Trailing tentacles are wanted round the stem of a jellyfish robot, to glow and sway in tank water; two sets are needed a year. Heights count from the stem's lower edge and azimuths run about its axis: a silicone collar of 30.5 mm outside radius begins 32 mm up, a lid skirt of the same radius covers 10 to 16 mm down, and a 23 mm side boss leaves at azimuth 90°, 20 mm up, ending 66 mm from the axis. Keep clear the lid screws at 90° and 270° (3.8 mm up), the air vents at 90°, 210° and 330° (2 to 5 mm down) and a charging socket at 120° that is reached from below; nothing may hang lower than 85 mm, and the only load is the water's drag.

The part must be soft, bond to silicone and leave several openings free. One strip of 0.6 mm silicone sheet with glow powder does this. It is cut flat and wrapped, so it needs no mould.

- The strip covers 220° of the stem. Both ends leave it tangentially, at azimuths 20° and 160°, and close in on the boss, so the side at 90° and the charging socket stay open.
- Its top is 38 mm up, which laps the silicone collar by 6 mm. That lap is the glue face.
- Between 203° and 337° only a hem 8 mm high goes round, with its top 11 mm below the edge. The screw at 270° and two vents stay free above it.
- There are 19 tentacles round the stem and six on each end. They are 5.3 mm wide at the root and taper to 0.8 mm, so the tips move most.
- Lengths vary from 29 to 55 mm, and the longest ends 74 mm below the edge.

CAD program (CadQuery, mm):

```python
"""Fringe. z = 0 is the tip of the longest tentacle, 74 mm below the stem's lower edge."""

import math
import cadquery as cq

SKIN = 0.5  # wall of the silicone collar on the stem
STEM_D = 60
STEM_R = STEM_D / 2
FRINGE_R, FRINGE_T = STEM_R + SKIN, 0.6
FRINGE_LEAVES = 20  # azimuth at which each end leaves the stem
FRINGE_TOP, HEM_TOP, HEM_Z = 112, 63, 55
FRINGE_LOW = (203, 337)  # azimuths between which only the hem goes round
TAIL, TAIL_SLANT = 52, 0.3
TENTACLES = [43, 47, 41, 49, 44, 48, 46, 49, 40, 45, 33, 29, 46, 55, 50, 36, 45, 48, 43]  # lengths, round the stem
TAIL_TENTACLES = [46, 48, 45, 47, 44, 41]
TENTACLE_GAP, TENTACLE_TIP = 0.9, 0.8
CRANK_Z = 94


def sin(angle):
    return math.sin(math.radians(angle))


def cos(angle):
    return math.cos(math.radians(angle))


def ring(a0, a1, z0, z1):
    """The strip's wall round the stem, between two azimuths and two heights."""
    return (
        cq.Workplane("XZ")
        .moveTo(FRINGE_R, z0)
        .rect(FRINGE_T, z1 - z0, centered=False)
        .revolve(a1 - a0, (0, 0, 0), (0, 1, 0))
        .rotate((0, 0, 0), (0, 0, 1), a0)
    )


FRINGE_ARC = 180 + 2 * FRINGE_LEAVES
TENTACLE_PITCH = math.radians(FRINGE_ARC) * (FRINGE_R + FRINGE_T / 2) / len(TENTACLES)


def tentacle(middle, length, slant=0):
    """Outline (along the strip, z) of one pointed strip, from its left root round the tip to its right root."""
    half = (TENTACLE_PITCH - TENTACLE_GAP) / 2
    side = [(half, 0), (0.85 * half, 0.6 * length), (TENTACLE_TIP / 2, length)]
    return [(middle + way * w - slant * drop * (drop / length), HEM_Z - drop) for way, edge in ((-1, side), (1, side[::-1])) for w, drop in edge]


def tail_outline():
    """One end of the strip, from where it leaves the stem."""
    count = len(TAIL_TENTACLES)
    strips = [p for k, length in enumerate(TAIL_TENTACLES) for p in tentacle((k + 0.5) * TENTACLE_PITCH, length, TAIL_SLANT * (k + 1) / count)]
    rounding = [(TAIL * cos(a), CRANK_Z - 8 + (FRINGE_TOP - CRANK_Z + 8) * sin(a)) for a in range(0, 91, 10)]
    return [(0, HEM_Z), *strips, (count * TENTACLE_PITCH, HEM_Z), (TAIL - 2, HEM_Z + 16), *rounding]


start = 180 - FRINGE_LEAVES
fringe = (
    ring(start, FRINGE_LOW[0], HEM_Z, FRINGE_TOP)
    .union(ring(*FRINGE_LOW, HEM_Z, HEM_TOP))
    .union(ring(FRINGE_LOW[1], start + FRINGE_ARC, HEM_Z, FRINGE_TOP))
)

wall = ring(start, start + FRINGE_ARC, -1, HEM_Z)
for k, length in enumerate(TENTACLES):
    azimuth = start + FRINGE_ARC * (k + 0.5) / len(TENTACLES)
    strip = (
        cq.Workplane("YZ", origin=(FRINGE_R - 1, 0, 0))
        .polyline(tentacle(0, length))
        .close()
        .extrude(3)
        .rotate((0, 0, 0), (0, 0, 1), azimuth)
    )
    fringe = fringe.union(strip.intersect(wall))

tail = (
    cq.Workplane("YZ", origin=(FRINGE_R, 0, 0))
    .polyline(tail_outline())
    .close()
    .extrude(FRINGE_T)
    .rotate((0, 0, 0), (0, 0, 1), FRINGE_LEAVES)
)
fringe = fringe.union(tail).union(tail.mirror("YZ"))

result = fringe
```
